- Brings a liquid nitrogen pipe at −196 °C through the lid of a vacuum chamber, without chilling the lid's copper seal.
- Datum: the port's upward face, CF40 to ISO 3669: 70 mm across, six tapped M6 holes on a 58.7 mm circle, a 41.9 mm knife edge.
- The pipe, stainless and 14 mm outside, comes up on the axis and ends 51 mm above the face. It is joined tight there.
- Outside, a union nut M24 × 1.5 screws on from above. It squeezes a copper washer, 18 × 22 × 1.5 mm, whose underside is 49 mm above the face. It is tightened to 30 N m.
- A cold shroud of about 25 kg, filled, hangs from two such pipes. Allow 250 N on one.
- Vacuum below, room air above.
- 20 a year.

A pipe welded straight into the flange would chill the seal. Here it touches metal only near the top. Below that, a 20 mm bore leaves 3 mm of vacuum round it, inside a jacket with a 0.8 mm wall. Over its thin 16.3 mm the jacket passes 52 mm² × 12.5 W/m K × 216 K / 16.3 mm, about 9 W.

The jacket must also survive the spanner. A 27 mm hexagon under the thread is there to hold against the nut. Should that spanner slip, 30 N m puts 55 MPa of shear in the wall, where 304L yields near 98. A 0.4 mm wall would see 115. The shroud adds only 250 N / 52 mm² = 5 MPa.

At the top a 17 mm lip stands 2 mm up inside the washer. It centres the washer, and its edge is thin enough to weld to the pipe.

All this is round but for the hexagon and the bolt holes, so it is turned from 304L. The jacket is drilled thin last, while the rest no longer needs heavy cuts.

The part in FreeCAD (millimetres):

```python
"""Nitrogen flange."""

import FreeCAD as App
import Part
from FreeCAD import Vector
from math import cos, radians, sin, tan

# CF 40
OD, THICK, N, HOLE, PCD, RECESS, KNIFE = 70, 12.7, 6, 6.7, 58.7, 48.3, 41.9
KNIFE_TIP = 0.65
KNIFE_FLOOR = 1.2
KNIFE_ANGLE = 20
EDGE = 0.8  # chamfer of turned rims
SLIP = 0.1  # clearance of a tube in the hole that it is welded into
RELIEF = 2
FEED_D = 14
BAYONET_H = 51
UNION_D, UNION_L, UNION_FLATS, UNION_HEX = 24, 12, 27, 8  # thread for the transfer line's nut, hexagon to hold against it
JACKET_BORE, JACKET_WALL, WELD_LIP = 20, 0.8, 2


def polar(r, angle):
    return r * cos(radians(angle)), r * sin(radians(angle))


def circle_of(r, n, first=0):
    return [polar(r, first + k * 360 / n) for k in range(n)]


def turn(points):
    """Feature: a half section of (radius, z), revolved about z."""
    wire = Part.makePolygon([Vector(r, 0, z) for r, z in [*points, points[0]]])
    return Part.Face(wire).revolve(Vector(0, 0, 0), Vector(0, 0, 1), 360)


def boss(d, z0, z1, x=0, y=0):
    """Feature: a cylinder from z0 to z1 at (x, y)."""
    return Part.makeCylinder(d / 2, z1 - z0, Vector(x, y, z0))


def stud(d, shoulder, tip, pitch):
    """Feature: a threaded end, with a relief at its shoulder and a chamfer at its tip."""
    depth = round(0.7 * pitch, 1)
    root, start = d / 2 - depth, shoulder + RELIEF * pitch
    return turn([(0, shoulder), (root, shoulder), (root, start), (d / 2, start), (d / 2, tip - depth), (root, tip), (0, tip)])


def rim(d, z0, z1, edge=EDGE):
    """Section points of a turned rim with both edges chamfered, from z0 up to z1."""
    return [(d / 2 - edge, z0), (d / 2, z0 + edge), (d / 2, z1 - edge), (d / 2 - edge, z1)]


def knife():
    """Section points of a CF seat, from the axis to the recess wall."""
    deepest = KNIFE_TIP + (RECESS - KNIFE) / 2 * tan(radians(KNIFE_ANGLE))
    return [(0, KNIFE_FLOOR), (KNIFE / 2 - 0.2, KNIFE_FLOOR), (KNIFE / 2, KNIFE_TIP), (RECESS / 2, deepest), (RECESS / 2, 0)]


def cf_disc():
    """Feature: a CF flange with its face on z = 0, looking down."""
    disc = turn([*knife(), *rim(OD, 0, THICK), (0, THICK)])
    return disc.cut([boss(HOLE, 0, THICK, x, y) for x, y in circle_of(PCD / 2, N, 180 / N)])


def hexagon(flats, z0, z1):
    corners = [Vector(x, y, z0) for x, y in circle_of(flats / 2 / cos(radians(30)), 6)]
    return Part.Face(Part.makePolygon([*corners, corners[0]])).extrude(Vector(0, 0, z1 - z0))


UNION_TOP = BAYONET_H - WELD_LIP
UNION_SHOULDER = UNION_TOP - UNION_L
JACKET_H = UNION_SHOULDER - 4


def make_nitrogen_flange():
    """A thin vacuum jacket lets 9 W into the cold pipe. The union seals at 30 N m, which a spanner on the hexagon takes; the jacket bears 51."""
    part = cf_disc().multiFuse([
        boss(JACKET_BORE + 2 * JACKET_WALL, THICK, JACKET_H),
        hexagon(UNION_FLATS, UNION_SHOULDER - UNION_HEX, UNION_SHOULDER),
        stud(UNION_D, UNION_SHOULDER, UNION_TOP, 1.5),
        boss(FEED_D + 3, UNION_TOP, BAYONET_H),
    ])
    part = part.cut(boss(FEED_D + SLIP, 0, BAYONET_H))
    part = part.cut(boss(JACKET_BORE, 0, JACKET_H))
    return part.removeSplitter()


result = make_nitrogen_flange()
Part.show(result)
```
